This block sits between the two arms of a laptop stand and sets the tray's slope. Datum: the tray's 6 mm hinge pin, which passes through, with the arms' straight part level. A strut of 5 mm wire hangs from the tray, 82 mm from hinge to crossbar. Hold it with its hinge at 7.2 behind and 47.8 up, 21.6 and 43.2, and 33.9 and 34.4. It pushes with up to 85 N and pulls with about 20.

The crossbar must pass over the arms' backs, 15 mm below the pin; from 75 behind they rise toward it at 22 degrees, to 12 below at 67 behind. The tray's underside runs 27 mm from the pin and is steepest at 57 degrees; stop it within 3 degrees beyond that. Folded, the underside runs from 28 above the pin to 15 below at 176 behind; stay under it. A fixed rack, 23 mm thick, passes between the same arms and needs about 1 mm each side. When folded it reaches a line from 89 behind, 49 below, to 125 behind, 12 below; stay ahead of that. 3,000 a year.

Because the strut both pushes and pulls, a ratchet tooth will not do. Each of the three notches is cut square to the strut in its own position, so neither force has a component that lifts the wire. The notches are 5.3 mm wide: enough for a 5 mm cutter, and little enough that the tray hardly rocks. The front lip is low and the rear wall high, so a loose crossbar is led against the wall and drops in.

All three seats lie 8 mm below the pin, which carries the wire over the arms. The nose reaches ahead of the pin and meets the tray 2 degrees past the steepest notch.

The block is routed from 25 mm MDF, which spaces the arms to clear the fixed rack by 1 mm each side. It is glued to them, with two 10 mm dowels through all three. Its edges stay square, to keep the full glue face. The pin has a 6.5 mm clearance hole.

CAD program (FreeCAD, mm):

```python
"""Tilt rack, in the arms' side view: X toward the rear, Y upward, from the pin at the arms' lower, rear end.
The tray's hinge pin, the brief's datum, is at ARM_TIP. The tray's side view starts from the centre of its underside."""

from math import asin, cos, degrees, radians, sin, tan
import FreeCAD as App
import Part
from FreeCAD import Vector


def polar(length, angle):
    return Vector(length * cos(radians(angle)), length * sin(radians(angle)), 0)


PIN_CLEAR = 6.5
TOOTH_R = 1
DOWEL_D = 10
TILT_RACK_T = 25
ARM_RISE = 14
ARM_TIP = Vector(-267, 70, 0)
DOWELS = [(-242, 62), (-182, 42)]
SLOPE = 43
TRAY_PIN = Vector(-41, -27, 0)
PROP_EYE = Vector(3, -7, 0)
PROP_L = 82
TILTS, NOTCH_Y, NOTCH_W, NOTCH_LIP, NOTCH_STEP = (0, -18, -36), 62, 5.3, 4, 20
STOP_TILT, NOSE = 2, [(-75, 0, 5), (-62, 0, 14), (-38, -3, 14)]  # only the tip of the rack's nose meets the tray, just past the steepest notch; corners in the tray's side view
TILT_RACK = [(-220, 72, 30), (-155, 70, 2), (-145, 56, 2), (-178, 26, 16), (-270, 58, 20)]  # in the arms' side view


def rounded(corners):
    """A closed outline through corners (x, y, radius)."""
    points = [Vector(x, y, 0) for x, y, radius in corners]
    arcs = []
    for i, (x, y, radius) in enumerate(corners):
        corner = points[i]
        back = (points[i - 1] - corner).normalize()
        ahead = (points[(i + 1) % len(points)] - corner).normalize()
        half = back.getAngle(ahead) / 2
        inward = (back + ahead).normalize()
        reach = radius / tan(half)
        middle = corner + inward * (radius / sin(half) - radius)
        arcs.append((corner + back * reach, middle, corner + ahead * reach))
    edges = []
    for i, arc in enumerate(arcs):
        edges.append(Part.LineSegment(arcs[i - 1][2], arc[0]).toShape())
        edges.append(Part.Arc(*arc).toShape())
    return Part.Face(Part.Wire(edges))


def on_arms(point, tilt):
    """A point of the tray's side view, in the arms' side view."""
    turn = App.Rotation(Vector(0, 0, 1), ARM_RISE + SLOPE + tilt)
    return ARM_TIP + turn.multVec(point - TRAY_PIN)


def prop_pose(tilt):
    """The seat of the tilt strut's crossbar, and the strut's angle, in the arms' side view."""
    eye = on_arms(PROP_EYE, tilt)
    lean = degrees(asin((NOTCH_Y - eye.y) / PROP_L))
    return eye + polar(PROP_L, lean), lean


def tilt_rack_outline():
    """Each notch lies square to the strut, so holds push and pull. A step before it leads a loose crossbar against its high rear wall."""
    nose = [(on_arms(Vector(x, y, 0), STOP_TILT), radius) for x, y, radius in NOSE]
    outline = rounded([(at.x, at.y, radius) for at, radius in nose] + TILT_RACK)
    r = NOTCH_W / 2
    for seat, lean in map(prop_pose, TILTS):
        sides = Part.makePolygon([
            Vector(-r, 0, 0),
            Vector(-r, NOTCH_LIP, 0),
            Vector(r - NOTCH_STEP, NOTCH_LIP, 0),
            Vector(r - NOTCH_STEP, NOTCH_LIP + NOTCH_STEP, 0),
            Vector(r, NOTCH_LIP + NOTCH_STEP, 0),
            Vector(r, 0, 0),
        ])
        bottom = Part.Arc(Vector(r, 0, 0), Vector(0, -r, 0), Vector(-r, 0, 0)).toShape()
        notch = Part.Face(Part.Wire(sides.Edges + [bottom]))
        notch.Placement = App.Placement(seat, App.Rotation(Vector(0, 0, 1), lean))
        outline = outline.cut(notch).Faces[0]
    # in and back rounds the teeth
    return outline.makeOffset2D(-TOOTH_R).makeOffset2D(TOOTH_R).Faces[0]


def hole(x, y, diameter):
    return Part.makeCylinder(diameter / 2, TILT_RACK_T + 2, Vector(x, y, -TILT_RACK_T / 2 - 1))


outline = tilt_rack_outline()
outline.translate(Vector(0, 0, -TILT_RACK_T / 2))
rack = outline.extrude(Vector(0, 0, TILT_RACK_T))
rack = rack.cut(hole(ARM_TIP.x, ARM_TIP.y, PIN_CLEAR))
for x, y in DOWELS:
    rack = rack.cut(hole(x, y, DOWEL_D))

result = rack
Part.show(result)
```
